Five motor leads pass through a milled slot in an aluminium plate, and its edges could cut their insulation. Design a lining for the slot.

The slot is 12 × 5.4 mm with 1.6 corner radii, through metal 1.5 thick. Along the long side nearer the plate's rim, and round the corners there, the metal is 4.2 thick, as the channel under it doesn't reach that far. On the far side of the metal the leads turn off into a channel, so nothing may stick out there. On the near side the motor's windings start 1.4 mm above the plate, and a round bearing boss, 15 across, stands 1 mm from the slot's inner long side.

Three leads are 0.9 thick and two are 0.7. They stand in a row at 1.5 pitch, centred on the slot's length, 0.8 mm off the slot's centre line toward the long side nearer the rim. A temperature bead, 3 × 1.4, hangs 1 mm down from the winding above that row. The leads already carry their plug, 9.2 × 4.6, when the lining goes in; the plug has to go through the bare slot first.

The leads don't move in service, but the arm shakes them. Yearly need: 1,500.

The plug goes through first, so the lining can't be a closed ring. A slit 1.2 mm wide in one long side lets the leads in one at a time, the thickest being 0.9. The slit is in the inner long side. In the side nearer the rim it would be right beside the middle lead, and shaking could work that lead back into the slit and against the bare edge, 1.45 mm away. The inner edge is 3 mm from where that lead stands, and the leads turn off to either side of the slit there. The outline would also let the bush go in turned half round, so the assembly instructions have to say that the slit faces the bearing boss.

PA12 is softer than the edge it covers, and it insulates. It is printed from powder, flange down, some hundreds to a build; 1,500 a year of so small a piece doesn't call for a mould.

The body is 11.6 × 5 mm, 0.2 loose on each side, and 1.5 long, so it ends flush with the channel's roof. On the side nearer the rim it leaves the lower 2.7 of the slot's metal bare, but the leads turn away from there. The wall of 0.8 leaves an opening of 10 × 3.4, enough for the row of leads and for the bead that hangs into it. A flange, 13.6 × 7 and 0.8 thick, covers the upper edge of the slot and stays 0.6 under the windings and, with the bush centred, 0.2 off the boss. The bush is bonded in with the silicone that steadies the leads.

The model, in CadQuery:

```python
"""Lead bush. Lines the plate's slot; it is slit, to go over the leads once their plug has passed.

The origin lies on the motor's axis, in the plate's face toward the windings, with z toward them.
The slot's centre is at y = -11.2, the row of leads at y = -12, and the rim beyond them.
"""

import cadquery as cq

PLATE_T = 3
PLATE_SPIGOT_H = 1.2
CHANNEL_H = 2.7
LEAD_SLOT_L, LEAD_SLOT_W, LEAD_SLOT_R, LEAD_SLOT_Y = 12, 5.4, 1.6, -11.2
BUSH_WALL, BUSH_PLAY, BUSH_SLIT = 0.8, 0.2, 1.2
PLATE_DECK = PLATE_T + PLATE_SPIGOT_H
BUSH_H = PLATE_DECK - CHANNEL_H


def lead_slot(grow=0):
    """The opening that the motor's plug passes through."""
    sketch = (
        cq.Sketch()
        .rect(LEAD_SLOT_L + 2 * grow, LEAD_SLOT_W + 2 * grow)
        .vertices()
        .fillet(LEAD_SLOT_R + grow)
        .reset()
    )
    return cq.Workplane("XY", origin=(0, LEAD_SLOT_Y, 0)).placeSketch(sketch)


bush = (
    lead_slot(-BUSH_PLAY).extrude(-BUSH_H)
    .union(lead_slot(BUSH_WALL).extrude(BUSH_WALL))
    .cut(lead_slot(-BUSH_PLAY - BUSH_WALL).extrude(BUSH_H, both=True))
)

# the slit faces the bearing boss, away from the row of leads
slit = cq.Workplane("XY", origin=(0, LEAD_SLOT_Y + LEAD_SLOT_W / 2, 0)).box(BUSH_SLIT, LEAD_SLOT_W, 2 * BUSH_H)

result = bush.cut(slit)
```
